Behind each turning pad of a suction-held window robot there is a gap through which outside air would reach the low pressure within. This part closes it.

- Standing side: a flat underside, with a round spigot of 49.8 mm radius and 1.3 mm depth to centre on. Towards the other pad a plinth stands out from it, by 1.3 mm from 55.5 mm radius and by 2.7 mm from 57.5 mm.
- Turning side: the pad wheel's flat back, 3.5 mm away, smooth ABS from 51 to 70 mm radius.
- Screw wells open in the standing face from 57 mm radius outwards and must stay clear.
- Pressure inside is 2.8 kPa below that outside.
- The wheel turns both ways at up to 70 rpm, and may move 0.4 mm along its axis, away from the standing side. Suction presses it back on a thrust washer, where the gap is the 3.5 mm above. Drag must stay small against the drive's 1.3 N m.
- Water and glass cleaner reach it. 100,000 are needed a year.

Axial movement of 0.4 mm rules out a fixed narrow gap, so I use a lip that follows the wheel. It is compression moulded in EPDM, which stands water and cleaner. EPDM swells in mineral grease, so the lip gets silicone grease.

A flat foot, 1.2 mm thick, fits round the spigot and is glued to the standing face. From its outer edge a lip about 0.9 mm thick slopes outwards to 56.6 mm radius, just short of the screw wells and of the plinth's deeper step; it passes the shallow step with about 1 mm to spare when free, and 0.8 mm when the seated wheel lifts its edge. Unloaded, it reaches 0.4 mm past the wheel's back when the wheel sits on its thrust washer, so it then touches before there is any suction. At the far end of the wheel's 0.4 mm play the lip only just reaches it, with nothing left for moulding tolerance. The robot must therefore be pressed on the glass by hand at the start, which seats the wheel.

Because the lip leans outwards, the outside air presses it on. On the ring from 52.4 to 56.6 mm, 2.8 kPa makes about 4 N, part of which the foot carries. Even 4 N at a friction of 0.3 costs only 4 × 0.3 × 0.057 = 0.07 N m.

CAD program (CadQuery, mm):

```python
"""Wheel seal. Z is the wheel's axis; the standing face is at z = 22, and the back of the seated wheel below it at z = 18.5.
A greased lip, drawn free. The outside air presses it on the wheel's back with about 3 N; the thrust washer carries the suction."""

import cadquery as cq

WHEEL_TOP = 18.5
SEAL_R, SEAL_FOOT, LIP_R, LIP_T, LIP_PRESS = (49.8, 52.4), 1.2, 56.6, 0.8, 0.4  # the lip seal on the wheel's back
BASE_Z = 22

LIP_Z = WHEEL_TOP - LIP_PRESS

(bore, heel), sole = SEAL_R, BASE_Z - SEAL_FOOT
seal = (
    cq.Workplane("XZ")
    .polyline([
        (bore, BASE_Z),
        (heel, BASE_Z),
        (heel, sole + 0.6),
        (LIP_R, LIP_Z + LIP_T),
        (LIP_R - LIP_T / 2, LIP_Z),
        (heel - LIP_T, sole),
        (bore, sole),
    ])
    .close()
    .revolve(360, (0, 0, 0), (0, 1, 0))
)

result = seal
```
